On a small race bike, two chain stays run from the rear wheel to the bottom bracket. This part ties them together just ahead of the tyre.

- Datum: the bike's middle plane, and a crosswise line 280 mm ahead of the rear axle.
- On that line the stays' inner faces are 20.4 mm from the middle plane. They close towards the front at 7.4° each.
- Each stay is 25 mm high, with 7 mm corner radii that leave an 11 mm flat. The stays are 6061 aluminium.
- A full tyre comes within 17 mm of the line, or 12 mm with the axle right forward.
- The part takes up to 180 N of endwise thrust from the chain's pull, and is sprayed with mud.

Thrust hardly matters here. A 12 × 1.5 mm tube has 49.5 mm² of metal, so 180 N gives under 4 MPa. The joint and the tyre decide the size.

A 12 mm tube practically sits on the stay's 11 mm flat, so each end is one plain saw cut at 7.4°. A 20 mm tube would reach over the corner radii and leave gaps of about 1.6 mm to fill. The 12 mm tube also stays 6 mm clear of a full tyre with the axle right forward.

It is 6061, like the stays, and is welded in. The 1.5 mm wall is there for the welder, since strength would allow less. A 3 mm hole at the middle of the underside vents the tube while the second end is closed.

The part in CadQuery (millimetres):

```python
"""Stay bridge."""

from math import atan2, cos, hypot, tan
import cadquery as cq

BB_X = 348
BB_RISE = 28
REAR_SPACING = 110

CHAIN_STAY_W = 15
DROPOUT_T = 8
DROPOUT_Y = (REAR_SPACING + DROPOUT_T) / 2
STAY_RUN = hypot(BB_X - 40, BB_RISE + 2)
SPLAY = atan2(DROPOUT_Y - 19, STAY_RUN)  # radians
BRIDGE_D, BRIDGE_WALL, BRIDGE_AT = 12, 1.5, 240
BRIDGE_HALF = DROPOUT_Y - BRIDGE_AT * tan(SPLAY) - CHAIN_STAY_W / 2 / cos(SPLAY)
VENT_D, VENT_DEPTH = 3, 4

# A sawn length of round tube along x
tube = (
    cq.Workplane("YZ")
    .circle(BRIDGE_D / 2)
    .circle(BRIDGE_D / 2 - BRIDGE_WALL)
    .extrude(BRIDGE_HALF + 2, both=True)
)

# Lets the air out of the tube while it is welded
vent = (
    cq.Workplane("XY", origin=(0, 0, -BRIDGE_D / 2))
    .circle(VENT_D / 2)
    .extrude(VENT_DEPTH)
)

# The space between the splayed chain stays, wider towards +y
flare = BRIDGE_D * tan(SPLAY)
between_stays = (
    cq.Workplane("XY")
    .polyline([
        (-BRIDGE_HALF + flare, -BRIDGE_D),
        (BRIDGE_HALF - flare, -BRIDGE_D),
        (BRIDGE_HALF + flare, BRIDGE_D),
        (-BRIDGE_HALF - flare, BRIDGE_D),
    ])
    .close()
    .extrude(BRIDGE_D, both=True)
)

result = tube.cut(vent).intersect(between_stays)
```
